- Holds an air-hose conduit beside a robot's arm, at three places.
- Conduit: 23 mm across, running along the limb, with its axis 40 mm from the limb's surface. It must not slide, but it swings to and fro at the exits as the joints move.
- Limbs: round, 96, 75 and 62 mm across at the three places. They may not be drilled or glued.
- Available round each limb: a hook-and-loop strap, 16 mm wide and 2 mm thick.
- Load: weight and drag of up to 1.4 m of free conduit.
- Coolant splash; people work alongside, so no sharp edges at the conduit.
- One design for all three places; 3,000 a year.

At 3,000 a year one moulded shape in PA6 serves all three limbs. The foot is flat, 26 mm wide and 3 mm thick, so it sits on any of the three diameters. The strap passes through a tunnel of 2.5 × 16.4 mm just above it and pulls the foot against the limb.

The ring has a 29 mm bore and is 28 mm long. Only a narrow rib in its middle closes to 22 mm, to grip the conduit. That squeezes the conduit by 0.5 mm all round; a rib of the conduit's own 23 mm would not stop it sliding. The rib's hold must be tested before the mould is made. Elsewhere there is 3 mm of room all round, so the conduit can tilt as it swings. The ends are flared, and the inner and outer rim of each is rounded to 1 mm, since the flare alone would leave sharp corners, on which the conduit could rub and a hand could catch.

The pedestal is an H of 3 mm walls, since a solid block would sink on cooling. The mould parts across the middle of the ring, at the rib, so each half draws freely. A slide forms the strap tunnel.

The part in build123d (millimetres):

```python
"""Conduit holder."""

from build123d import *

CONDUIT_D = 23
HOLDER_H, HOLDER_L, HOLDER_BORE, HOLDER_WALL = 40, 28, 29, 3.5
HOLDER_FOOT, HOLDER_WEB, STRAP_W, STRAP_T = (26, 3), 3, 16, 2
PEDESTAL_W, PEDESTAL_L, HOLDER_RIB = 20, 25, 2.4
HOLDER_SQUEEZE, HOLDER_RIM_R = 0.5, 1  # the rib's squeeze on the conduit, all round; the rounding of the ring's rims


def outline(points, plane=Plane.XZ):
    """A closed sketch through the points; a list among them is one smooth curve."""
    with BuildSketch(plane) as sketch:
        with BuildLine():
            last = points[0]
            for step in [*points[1:], points[0]]:
                if isinstance(step, list):
                    Spline(last, *step)
                else:
                    Line(last, step)
                last = step[-1] if isinstance(step, list) else step
        make_face()
    return sketch.sketch


def spun(points):
    return Solid.revolve(outline(points).face(), 360, Axis.Z)


def holder_half():
    """Ring, pedestal and foot on one side of the parting. A rib in the ring squeezes the conduit, and the ring's rims are rounded."""
    r, half, (wide, thick) = HOLDER_BORE / 2, HOLDER_L / 2, HOLDER_FOOT
    grip = CONDUIT_D / 2 - HOLDER_SQUEEZE
    with BuildPart() as holder:
        add(Pos(HOLDER_H, 0) * spun([(grip, 0), (r + HOLDER_WALL, 0), (r + HOLDER_WALL - 0.25, half), (r + 1, half), (r + 0.25, half - 1.5), (r, HOLDER_RIB / 2), (grip + 0.1, HOLDER_RIB / 3)]))
        fillet(holder.edges().filter_by(GeomType.CIRCLE).group_by(Axis.Z)[-1], HOLDER_RIM_R)
        with BuildSketch():
            with Locations((1, 0)):
                Rectangle(HOLDER_H, PEDESTAL_W - HOLDER_WEB, align=(Align.MIN, Align.CENTER))
            with Locations((HOLDER_H, 0)):
                Circle(r + 1.5, mode=Mode.SUBTRACT)
        extrude(amount=HOLDER_WEB / 2)
        with BuildSketch():
            Rectangle(thick, wide, align=(Align.MIN, Align.CENTER))
            with GridLocations(0, PEDESTAL_W - HOLDER_WEB, 1, 2):
                Rectangle(HOLDER_H - r + 0.5, HOLDER_WEB, align=(Align.MIN, Align.CENTER))
        extrude(amount=PEDESTAL_L / 2, taper=0.6)
    return holder.part


def strap_tunnel(length):
    """Through the pedestal, just over the foot."""
    wide, thick = HOLDER_FOOT
    with BuildPart() as tunnel:
        with BuildSketch(Plane((thick - 0.15, -wide / 2 - 1, 0), x_dir=(1, 0, 0), z_dir=(0, 1, 0))):
            Rectangle(STRAP_T + 0.5, STRAP_W + 0.4, align=(Align.MIN, Align.CENTER))
        extrude(amount=length, taper=-0.6)
    return tunnel.part


with BuildPart() as holder:
    add(holder_half())
    mirror(about=Plane.XY)
    add(strap_tunnel(HOLDER_FOOT[0] + 2), mode=Mode.SUBTRACT)

result = holder.part
```
